- Worm wheel that swivels a small camera, and slips when the camera is knocked.
- Datum: the height of the worm's axis; z up, along the camera's pivot.
- Worm: steel, single start, right-handed, module 0.7, pitch diameter 8 mm, 16.25 mm from the pivot's axis.
- Pivot: 12 mm diameter, with a shoulder of 15 mm facing down at z 2.0. A fixed bush flange, 23 mm across with a 15 mm bore, hangs round it at z 2.1; the pivot must not lift out through it.
- From below, a disc spring (22 outside, 12.2 bore) presses with 390 N. Its nut stands at z −2.7, and the spring is 0.8 high when pressed.
- Drive torque at the wheel: 0.4 N m, peak 0.6, at 6 rpm.
- Round room of 14 mm radius. Greased, dry gas.
- 150 a year.

The wheel is both gear and clutch plate. Its 12.02 mm bore turns on the pivot, and the spring clamps it against the shoulder. The nut is set at assembly; that the wheel slips only above 0.6 N m is to be tested.

Centre distance gives a pitch diameter of 2 × 16.25 − 8 = 24.5 mm, which is 35 teeth. The tips reach a radius of 12.95, about 1 mm inside the room.

The teeth are 3.8 mm wide. On top, a 20 mm land stands 0.1 higher and meets the shoulder at z 2.0. It reaches out under the fixed flange, with 0.1 of play, and so keeps the pivot from lifting out.

At peak torque the teeth carry 0.6 / 0.01225 = 49 N. That is low enough for plain helical teeth, hobbed at the worm's 5° lead angle, with no throat to set to height.

Phosphor bronze slides well on the steel worm and on the pivot's shoulder.

CAD program (build123d, mm):

```python
"""Swivel wheel."""

import math
from collections import namedtuple
from build123d import *

SLIP = 0.02


def polar(r, degrees):
    return r * math.cos(math.radians(degrees)), r * math.sin(math.radians(degrees))


FLANGE_T = 1
Worm = namedtuple("Worm", "module d teeth face backlash start end mesh")  # a single-start worm and its wheel
SWIVEL_FLANGE = -30.5
PIVOT_D = 12
SWIVEL_WORM = Worm(0.7, 8, 35, 3.8, 0.08, 9, 19, 14)
SWIVEL_Z = -33.6


def chamfered(profile):
    """The corners (r, z, arc radius) of a profile given as (r, z), (r, z, chamfer) or (r, z, 0, radius of the arc that ends there)."""
    out = []
    for k, (r, z, c, arc) in enumerate((*p, 0, 0)[:4] for p in profile):
        for q in (profile[k - 1], profile[(k + 1) % len(profile)]) if c else ():
            f = c / math.hypot(q[0] - r, q[1] - z)
            out.append((r + f * (q[0] - r), z + f * (q[1] - z), 0))
        if not c:
            out.append((r, z, arc))
    return out


def half_section(profile):
    points = chamfered(profile)
    with BuildSketch(Plane.XZ) as section:
        with BuildLine():
            for a, b in zip(points, points[1:] + points[:1]):
                RadiusArc(a[:2], b[:2], -b[2]) if b[2] else Line(a[:2], b[:2])
        make_face()
    return section.sketch


def half_tooth(module, teeth, r, backlash):
    """Half the angle, in degrees, that a 20 degree involute tooth takes up at radius r."""
    base = module * teeth / 2 * math.cos(math.radians(20))
    involute = lambda a: math.tan(a) - a
    return math.degrees((math.pi / 2 - backlash / module) / teeth + involute(math.radians(20)) - involute(math.acos(min(base / r, 1))))


def toothed(module, teeth, backlash, turn=0, tip=0):
    """The outline of a gear, with a tooth on +x."""
    pitch = module * teeth / 2
    root, tip = pitch - 1.25 * module, tip or pitch + module
    low, edges = max(root, pitch * math.cos(math.radians(20))), []
    for k in range(teeth):
        mid = turn + 360 * k / teeth
        spot = lambda r, side, step=0: polar(r, mid + step * 360 / teeth + side * half_tooth(module, teeth, r, backlash))
        rising, falling = [[spot(r, side) for r in (low, (low + tip) / 2, tip)] for side in (-1, 1)]
        edges += [Edge.make_line(spot(root, -1), rising[0])] if low > root else []
        edges += [Edge.make_three_point_arc(*rising), Edge.make_three_point_arc(rising[2], polar(tip, mid), falling[2]), Edge.make_three_point_arc(*falling[::-1])]
        edges += [Edge.make_line(falling[0], spot(root, 1))] if low > root else []
        edges += [Edge.make_three_point_arc(spot(root, 1), polar(root, mid + 180 / teeth), spot(root, -1, 1))]
    return Face(Wire(edges))


def lead_angle(worm):
    return math.degrees(math.atan(worm.module / worm.d))


PIVOT_SHOULDER = SWIVEL_FLANGE - FLANGE_T - 0.1
CLUTCH_FACE, CLUTCH_TIP = PIVOT_SHOULDER - SWIVEL_Z, SWIVEL_WORM.module * (SWIVEL_WORM.teeth / 2 + 1)
SWIVEL_WHEEL_PROFILE = [(PIVOT_D / 2 + SLIP / 2, -SWIVEL_WORM.face / 2, 0.3), (CLUTCH_TIP, -SWIVEL_WORM.face / 2), (CLUTCH_TIP, SWIVEL_WORM.face / 2), (10, SWIVEL_WORM.face / 2),
                        (10, CLUTCH_FACE), (PIVOT_D / 2 + SLIP / 2, CLUTCH_FACE, 0.3)]
worm = SWIVEL_WORM
profile = SWIVEL_WHEEL_PROFILE
tip = 0

twist = math.degrees(worm.face / 2 * math.tan(math.radians(lead_angle(worm))) / (worm.module * worm.teeth / 2))
rim = worm.module * (worm.teeth / 2 - 2)
ends = [Plane.XY.offset(s * worm.face / 2).from_local_coords(toothed(worm.module, worm.teeth, worm.backlash / 2, s * twist, tip)).outer_wire() for s in (-1, 1)]
with BuildPart() as wheel:
    add(Solid.make_loft(ends, ruled=True))
    Cylinder(rim - 0.5, 2 * worm.face, mode=Mode.SUBTRACT)
    revolve(half_section([(min(p[0], rim), *p[1:]) for p in profile]), Axis.Z)

result = wheel.part
```
